A short piston has to push an air valve's spool 5 mm, with pilot air at 5 to 8 bar. It runs in a moulded nylon bore that is 21 mm across at the joint face and narrows to 20.8 mm at its floor, 10 mm deep. At rest the piston lies against that floor and the spool's nose stands 5 mm from the joint; at the end of the stroke the piston meets the flat metal face at the joint. The nose is 11.8 mm across and carries a central spigot, 5 mm thick and 3 mm long. Spool and spring push back with up to 105 N at 8 bar, and with 71 N at 5 bar, before friction. Annual quantity: 6,000.

At 5 bar a 21 mm bore gives 346 mm² × 0.5 = 173 N against 71 N, which leaves about 100 N for friction. The depth of the bore less the stroke leaves a piston 5 mm thick.

I turn it from acetal rod. Acetal slides well on nylon, and a turned groove has no moulding line under the seal. The outside is 20.6 mm, so it keeps 0.1 mm a side at the narrow end of the bore.

One groove, 2 mm wide and 18.25 mm at the root, holds a 1.5 mm O-ring. The tapered bore squeezes it by 0.15 to 0.2 mm over the stroke: enough to seal, with little drag.

A socket 5.5 mm wide and 3.3 mm deep swallows the spigot with play all round. The spool's shoulder therefore bears on the flat face, and the two parts need not line up exactly.

The model, in FreeCAD:

```python
"""Pilot piston."""

import FreeCAD as App
import Part
from FreeCAD import Vector

SPIGOT_D = 5
SPIGOT_L = 3
PILOT_BORE, PILOT_T = 21, 5
PILOT_PISTON = [(PILOT_BORE / 2 - 0.5, 0), (PILOT_BORE / 2 - 0.2, 0.5), (PILOT_BORE / 2 - 0.2, PILOT_T)]
PILOT_SEAL = (18.25, PILOT_T / 2, 2)  # root diameter, middle, width
PILOT_SOCKET = (SPIGOT_D + 0.5, SPIGOT_L + 0.3)  # diameter, depth


def turned(profile):
    """Stacks a cone or cylinder for each step of a (radius, height) profile."""
    sections = []
    for (r1, z1), (r2, z2) in zip(profile, profile[1:]):
        if r1 == r2:
            sections.append(Part.makeCylinder(r1, z2 - z1, Vector(0, 0, z1)))
        else:
            sections.append(Part.makeCone(r1, r2, z2 - z1, Vector(0, 0, z1)))
    return sections[0].multiFuse(sections[1:]).removeSplitter()


def grooved(shape, groove):
    d, z, width = groove
    base = Vector(0, 0, z - width / 2)
    ring = Part.makeCylinder(d / 2 + 5, width, base).cut(Part.makeCylinder(d / 2, width, base))
    return shape.cut(ring)


def drilled(shape, hole):
    d, depth = hole
    return shape.cut(Part.makeCylinder(d / 2, depth))


part = turned(PILOT_PISTON)
part = grooved(part, PILOT_SEAL)
part = drilled(part, PILOT_SOCKET)

result = part
Part.show(result)
```
